We need 800 a year of the housing that holds motor, gear and brake together in a robot's large joints. Depths run from the link's face toward the motor.

The link has a Ø94 bore, twelve M4 threads on Ø102 and a hole for a 3 mm pin between two of them. The gear's Ø110 flange is clamped by the same screws, 3 mm above the link's face; its Ø88 spigot reaches 9 deep. Next comes a Ø88 bearing plate, 9.2 to 13. The stator is Ø85, its iron from 20 to 38, its windings from 13.5 to 44.5. The rear bearing, 37 x 7, lies from 45 to 52, with a 1.2 mm wave spring behind it.

The brake, Ø58, fits on the back with three M3 on Ø52 and a Ø41.1 centring recess 4 deep. One M3 pillar for the circuit board and a heat-conducting bridge with two M2.5 screws and two 3 mm pegs also stand there, on Ø66. Three motor leads pass through at radius 31.7, 6 mm apart.

Gear and bearings must share one axis within 0.02. Peak torque is 200 N m; the motor's heat leaves through the housing.

The 0.02 mm alignment decides the shape: a cup whose gear bore, stator bore and bearing bore all open toward the gear, so that they can be turned in one chucking. 6061-T6 machines well and conducts the motor's heat to the link.

One Ø88 bore, held to H5, centres both gear and bearing plate. The stator stands on a shoulder at 38 mm in an Ø85.15 bore, which leaves 0.075 mm a side for epoxy that gives as the housing warms. The wall there is 3.9 mm.

The 3 mm flange is clamped between gear and link, so the same twelve screws hold all three. Outside, only the first 10 mm fits the link's bore; the rest is 1 mm smaller in diameter.

The back is a 6 mm web, two diameters of thread for the M3 screws. It also holds 6 of the rear bearing's 7 mm; a Ø41 hub behind it holds the last millimetre and the spring, and centres the brake. A 16 x 4 mm slot passes the leads, and two shallow holes locate the bridge by its pegs.

The part in OpenSCAD (millimetres):

```openscad
// Motor housing 25. z = 0 is the link's face, and the motor lies below it: a depth of 38 is z = -38.

$fn = 96;
eps = 0.01;

EDGE = 0.4;  // lead-in on every turned edge
PILOT = 0.08;  // play of a centring spigot
STATOR_BOND = 0.15;  // room for epoxy, which gives as the housing warms
BEARING_SLIP = 0.015;
DOWEL_PRESS = 0.02;
PITCH = [[2.5, 0.45], [3, 0.5]];
CLEARANCE = 4.5;
PIN_D = 3;

// The board
board_circle = 66;
pillar_angles = [0, 138, 222];
motor = [31.7, 180];
phase_pitch = 6;
bridge_front = 19;
bridge_screw_angles = [152, 208];
pillar_screw = 3;
BRIDGE_SCREW = 2.5;
PEG_D = 3;
PEG_L = 2;
PEG_PLAY = 0.3;
PEG_LEAD = 0.5;

bearing_d = 37;
bearing_w = 7;
lip = 1.5;
plate = 4;
washer_bore = 31;
HOUSING_FLANGE = 3;
SEAT_DEPTH = 10;
WASHER_ROOM = 1.2;
LEAD_SLOT = 4;

flange_d = 110;
circle_d = 102;
bolts = 12;
seat_d = 94;
spigot = 9;
stator_d = 85;
stator_l = 31;
iron_l = 18;
web = 6;
brake_circle = 52;
brake_screw = 3;

// The levels of the stack
spigot_d = stator_d + 3;
plate_z = -spigot - plate;
web_z = plate_z - stator_l - 1;
iron_z = (plate_z + web_z - iron_l) / 2;
rear_bearing_z = web_z - bearing_w;
hub_end = rear_bearing_z - WASHER_ROOM - lip;
back_z = web_z - web;

function polar(radius, angle) = radius * [cos(angle), sin(angle)];

function around(circle, count, start = 0) =
    [for (k = [0 : count - 1]) polar(circle / 2, start + 360 * k / count)];

// A clockwise half section (radius, z) with its square outer corners chamfered.
function broken(points, edge = EDGE) =
    let (n = len(points))
    [for (i = [0 : n - 1])
        let (here = points[i],
             a = here - points[(i + n - 1) % n],
             b = points[(i + 1) % n] - here,
             square_corner = abs(a * b) < 1e-6 && cross(a, b) < 0,
             roomy = min(norm(a), norm(b)) > 2.2 * edge)
        each square_corner && roomy
            ? [here - a / norm(a) * edge, here + b / norm(b) * edge]
            : [here]];

pillar_holes = [for (angle = pillar_angles) polar(board_circle / 2, angle)];

// The board's screws that go into the heat bridge; under each, a peg locates the bridge on the housing.
bridge_posts = [for (spot = pillar_holes) if (spot[0] < -bridge_front) spot];
pillar_spots = [for (spot = pillar_holes) if (spot[0] >= -bridge_front) spot];
bridge_holes = [for (angle = bridge_screw_angles) polar(board_circle / 2, angle)];

module flange_holes(d, spots) {
    for (spot = spots)
        translate([spot[0], spot[1], -eps])
            cylinder(d = d, h = HOUSING_FLANGE + 2 * eps);
}

// Tapped holes through the web.
module web_holes(d, spots) {
    depth = web + 2 * lookup(d, PITCH);
    for (spot = spots)
        translate([spot[0], spot[1], -depth])
            cylinder(d = d, h = depth + eps);
}

// A blind hole with its lead-in and the point of its drill.
module peg_hole(d, depth, extra, lead) {
    rotate_extrude()
        polygon([
            [0, eps],
            [d / 2 + lead, eps],
            [d / 2 + lead, 0],
            [d / 2, -lead],
            [d / 2, -depth - extra],
            [0, -depth - extra - 0.18 * d]
        ]);
}

// A cup: its flange lies under the gear's. One bore centres gear spigot and bearing plate; stator and rear bearing follow.
module housing_body() {
    seat = (seat_d - PILOT) / 2;
    floor_z = rear_bearing_z - WASHER_ROOM;
    hub = bearing_d / 2 + 2;
    through = washer_bore / 2;
    rear = (bearing_d + BEARING_SLIP) / 2;
    stator = (stator_d + STATOR_BOND) / 2;
    rotate_extrude($fn = 360)
        polygon(broken([
            [flange_d / 2, HOUSING_FLANGE],
            [flange_d / 2, 0],
            [seat, 0],
            [seat, -SEAT_DEPTH],
            [seat - 0.5, -SEAT_DEPTH - 1],
            [seat - 0.5, back_z],
            [hub, back_z],
            [hub, hub_end],
            [through, hub_end],
            [through, floor_z],
            [rear, floor_z],
            [rear, web_z],
            [stator - 1.5, web_z],
            [stator - 1.5, iron_z],
            [stator, iron_z],
            [stator, plate_z],
            [spigot_d / 2, plate_z],
            [spigot_d / 2, HOUSING_FLANGE]
        ]));
}

// The three leads of the motor, over its plug.
module phase_slot() {
    rotate([0, 0, motor[1]])
        translate([0, 0, -web - 0.5])
            linear_extrude(web + 0.5 + eps)
                hull()
                    for (k = [-1, 1])
                        translate([motor[0], k * phase_pitch])
                            circle(d = LEAD_SLOT);
}

difference() {
    housing_body();

    flange_holes(CLEARANCE, around(circle_d, bolts, 180 / bolts));
    // Between two bolts: it turns the module's inlet toward its cable.
    flange_holes(PIN_D - DOWEL_PRESS, [polar(circle_d / 2, 90)]);

    // On the back of the housing.
    translate([0, 0, back_z]) rotate([180, 0, 0]) {
        web_holes(brake_screw, around(brake_circle, 3));
        web_holes(pillar_screw, pillar_spots);
        web_holes(BRIDGE_SCREW, bridge_holes);
        for (spot = bridge_posts)
            translate(spot)
                peg_hole(PEG_D + PEG_PLAY, PEG_L, 0.5, PEG_LEAD);
        phase_slot();
    }
}
```
